A rover's gearmotor must be held in line with a separate wheel axle, with a coupling between them. The mount goes inside the body; ten a year.

Datum: the gearhead's front face, on its axis; outboard positive.

- Gearhead: 22 mm in diameter, 12 mm pilot, three M2 threads on a 17 mm circle.
- Coupling: 19 mm in diameter. Its hub's M3 set screw is at 11.25, and the gap from hub to disc, at 15, must be set with a feeler after assembly.
- Backing ring: flat face at 28.3, with two 2.5 mm dowels 28 mm apart, standing out 2.5 mm.
- Bearing housing: its 21.97 h7 pilot reaches 3 mm inboard of that face. Four M3 screws on a 34 mm circle reach 4 mm inboard of it.
- Torque peaks at 1.5 N·m. The gearhead may be off the axle by 0.1 mm at most.

Alignment decides the shape. The 22 mm bore for the housing's pilot and the 12 mm register for the gearhead are bored in one chucking, so the error between them is that of one setting. The part is turned from 6061, which takes the M3 threads directly.

A barrel 26 mm in diameter encloses the coupling with 2 mm of wall and 1.5 mm of room round it. Its 3 mm floor carries the gearhead's screws. At the other end a 42 × 5 mm flange takes the four M3 threads and gives the screws their full 4 mm of grip. Its dowel holes are 2.8 mm wide, so the dowels set the angle while the pilot alone centres.

One 10 mm hole in the barrel, centred at 11.25, spans both the set screw and the coupling gap. Key and feeler go in there once everything else is tight. At the gap the hole is only about 6 mm wide, too narrow for an ordinary feeler leaf of 10 to 13 mm, so the feeler is a strip cut to 5 mm.

The model, in CadQuery:

```python
"""Motor mount. Its bores centre the gearhead on the housing's pilot; the hole in its barrel lets in a feeler and the key for the coupling's set screw."""

from math import cos, radians, sin
import cadquery as cq

CLEAR = {2: 2.4, 3: 3.4, 4: 4.5, 5: 5.5}  # ISO 273 medium
LEAD_IN = 0.4
DOWEL_CLEAR = 2.8
GEAR_PILOT = 12
GEAR_PCD = 17
SHAFT_L = 15
FLANGE_D = 42
FLANGE_PCD = 34
PILOT_D = 22
PILOT_L = 8
RING_T = 5
DOWEL_PITCH = 28
MOUNT_D, MOUNT_FLOOR, MOUNT_FLANGE_T, MOUNT_DOWEL_L, ACCESS_D, ACCESS_ANGLE = 26, 3, 5, 3, 10, 105
COUPLING_HUB_L = 7.5
DISC_T = 7
TENON_H = 3
DISC_GAP = 0.15
AXLE_AT = 100
HOUSING_AT = 106
RING_AT, DISC_AT = HOUSING_AT + PILOT_L - RING_T, AXLE_AT + TENON_H - DISC_GAP - DISC_T
COUPLING_AT, GEAR_AT = DISC_AT - DISC_GAP - COUPLING_HUB_L, DISC_AT - DISC_GAP - SHAFT_L
MOUNT_L = RING_AT - GEAR_AT
COUPLING_SCREW_AT = COUPLING_AT + COUPLING_HUB_L / 2
FLANGE_HOLES = [(FLANGE_PCD / 2 * cos(radians(a)), FLANGE_PCD / 2 * sin(radians(a))) for a in range(45, 360, 90)]
DOWELS = [(way * DOWEL_PITCH / 2, 0) for way in (-1, 1)]
GEAR_HOLES = [(GEAR_PCD / 2 * cos(radians(a)), GEAR_PCD / 2 * sin(radians(a))) for a in range(30, 360, 120)]

MOUNT_ACCESS = (
    cq.Workplane("YZ", origin=(MOUNT_D / 2, 0, COUPLING_SCREW_AT - GEAR_AT))
    .circle(ACCESS_D / 2)
    .extrude(-ACCESS_D / 2)
    .rotate((0, 0, 0), (0, 0, 1), ACCESS_ANGLE)
)

barrel = cq.Workplane("XY").circle(MOUNT_D / 2).extrude(MOUNT_L)

mount = (
    cq.Workplane("XY", origin=(0, 0, MOUNT_L))
    .circle(FLANGE_D / 2)
    .extrude(-MOUNT_FLANGE_T)
    .union(barrel)
    .pushPoints([(0, 0)])
    .cboreHole(GEAR_PILOT, PILOT_D, MOUNT_L - MOUNT_FLOOR)
    .faces("<Z or >Z")
    .edges()
    .chamfer(LEAD_IN)
    .pushPoints(FLANGE_HOLES)
    .hole(3)
    .pushPoints(GEAR_HOLES)
    .hole(CLEAR[2])
    .pushPoints(DOWELS)
    .hole(DOWEL_CLEAR, MOUNT_DOWEL_L)
    .cut(MOUNT_ACCESS)
)

result = mount
```
